Design the output of a robot joint, from gear to next link. Datum: the link's seam plane, z = 0, gear toward +z.

- Gear face at z = 9: twelve M5 threads on a 100 mm circle, the first 15° from x, and two 5 mm locating holes at x = ±50. Inside 80 mm it is open to the wave generator, which turns from z = 11 on.
- Link: a rim 110 to 124 across with radial teeth at 10° pitch, 30° flanks and tips 0.8 past the seam plane. It has one wide tooth, 12.5° from +x toward +y, and one wide gap, 12.5° from +x toward -y. There is 3.5 mm of room for screw heads, and inside 100 mm the link is open. A V-clamp with 30° flanks grips both rims, from an edge 2.5 mm off the seam plane down to a 118 neck.
- Motor shaft: its 28 mm nose ends at z = 6.8. A 28 × 35 × 4 lip seal must keep grease out of it.
- Cable tube: 17 mm end reaching z = -5, with two flats 90° apart. It must turn with this part and come out toward the motor.

Torque 330 Nm, 841 Nm in an emergency stop. 6,000 a year.

An emergency stop puts 841 Nm through the teeth. At a mean radius of 58.5 mm that is 14.4 kN. On about 30 flanks, 7 long and 1.6 high, the pressure is roughly 43 MPa. Screw heads and V-clamp press on the same piece, so I choose 7075-T6. It is turned from bar, then teeth and holes are milled.

A 7 mm web lies against the gear. Its front is set back 2 mm from the seam plane, so the M5 heads reach only 3 mm into the link's 3.5 mm of room. A 5 mm dowel and a relieved pin locate it in the gear. Both are pressed in here, and their holes are reamed for that.

The seal sits in a 35 mm pocket on the gear side. In front, a hub with a 5 mm wall holds the tube's end. Two M2.5 set screws, 90° apart, bear on its flats, so the tube comes out without breaking a bond.

The part in CadQuery (millimetres):

```python
"""Large output flange. z = 0 is the centre of the joint's side port: the link's seam plane lies at z = -87, with the gear toward +z."""

from math import ceil, pi, radians, tan
import cadquery as cq

SEAT = 0.02
LEAD = 0.3
FLANK, TEETH = 30, 36  # face teeth and V-clamp of every seam
TOOTH_SLOPE = tan(radians(FLANK)) * tan(pi / TEETH / 2)
INDEX = 1.25 * 360 / TEETH  # the one wide tooth stands so far to the left, the one wide gap so far to the right
FLANK_ROUND = 0.5
SEAL_WIDTH = 4
SEAL_BOSS, HUB_SCREW = 1, 2.5
PIN_SHANK = 4  # relieved locating pin
HUB_WALL, HUB_LENGTH, HUB_SCREW_Z = 5, 5, 2.6  # on the output flange, past the teeth's pitch plane

out = 87
rim_r, vee, rim_t, bore_r, tip, floor, flange_t = 62, 3, 2.5, 55, 0.8, 2, 9
spline_circle, screw, screw_clear, screws = 100, 5, 5.5, 12
tube_d, tube_wall, nose_seal_d = 20, 4, 35

neck_r = rim_r - vee
rim_root = rim_t + vee * tan(radians(FLANK))
gear_face = flange_t - out
seal_floor = gear_face + SEAL_BOSS - SEAL_WIDTH
seal_top = gear_face + SEAL_BOSS
tube_start = -out - HUB_LENGTH
bore, seal = (tube_d - tube_wall + 1) / 2, nose_seal_d / 2
hub_r = bore + HUB_WALL

# Seat of the output seal inside, toothed rim, and the hub that holds the cable tube outside.
flange = (
    cq.Workplane("XZ")
    .polyline([
        (bore, seal_floor - LEAD), (bore + LEAD, seal_floor),
        (seal, seal_floor),
        (seal, seal_top - LEAD), (seal + LEAD, seal_top),
        (seal + 2 - LEAD, seal_top), (seal + 2, seal_top - LEAD),
        (seal + 2, gear_face),
        (neck_r - LEAD, gear_face), (neck_r, gear_face - LEAD),
        (neck_r, -out + rim_root), (rim_r, -out + rim_t), (rim_r, -out - tip),
        (bore_r, -out - tip), (bore_r, -out + floor),
        (hub_r, -out + floor),
        (hub_r, tube_start + LEAD), (hub_r - LEAD, tube_start),
        (bore + LEAD, tube_start), (bore, tube_start + LEAD),
    ])
    .close()
    .revolve(360, (0, 0, 0), (0, 1, 0))
    .edges(cq.selectors.NearestToPointSelector((0, 0, -out + rim_root)))
    .fillet(FLANK_ROUND)
)

# For the screws, and for the dowel and the diamond pin, which are pressed in over an anvil that lies in the recess.
recess = cq.Workplane("XY", origin=(0, 0, floor - out))
t = flange_t - floor
flange = (
    flange
    .cut(recess.polarArray(spline_circle / 2, 180 / screws, 360, screws).circle(screw_clear / 2).extrude(t))
    .cut(recess.pushPoints([(spline_circle / 2, 0)]).circle((screw - SEAT) / 2).extrude(t))
    .cut(recess.pushPoints([(-spline_circle / 2, 0)]).circle((PIN_SHANK - SEAT) / 2).extrude(t))
)

tube_screw = (
    cq.Workplane("YZ", origin=(hub_r, 0, -out - HUB_SCREW_Z))
    .circle(HUB_SCREW / 2)
    .extrude(-(HUB_WALL + 0.2))
)
for angle in (0, 90):
    flange = flange.cut(tube_screw.rotate((0, 0, 0), (0, 0, 1), angle))

# Radial V-grooves whose flanks meet on the axis, so that two rims mesh and centre each other.
# A wide tooth and a wide gap let them close one way only.
sections = []
for r in (bore_r - 1, rim_r + 1):
    half = (tip + 0.1 + TOOTH_SLOPE * r) / tan(radians(FLANK))
    mouth = -out - tip - 0.1
    sections.append(cq.Wire.makePolygon(
        [cq.Vector(r, 0, -out + TOOTH_SLOPE * r), cq.Vector(r, half, mouth), cq.Vector(r, -half, mouth)],
        close=True,
    ))
groove = cq.Solid.makeLoft(sections, True)
grooves = (
    cq.Workplane("XY")
    .polarArray(0, 360 / TEETH - INDEX, 360 - 2 * 360 / TEETH, TEETH - 1)
    .eachpoint(lambda loc: groove.moved(loc))
)

index_gap = ceil(pi * rim_r / TEETH + 2 * (tip + 0.1) / tan(radians(FLANK)))
wide_gap = (
    cq.Workplane("XY")
    .box(rim_r - bore_r + 2, index_gap, 2 * (tip + 0.1))
    .translate(((bore_r + rim_r) / 2, 0, -out))
    .rotate((0, 0, 0), (0, 0, 1), INDEX)
)

result = flange.cut(grooves).cut(wide_gap)
```
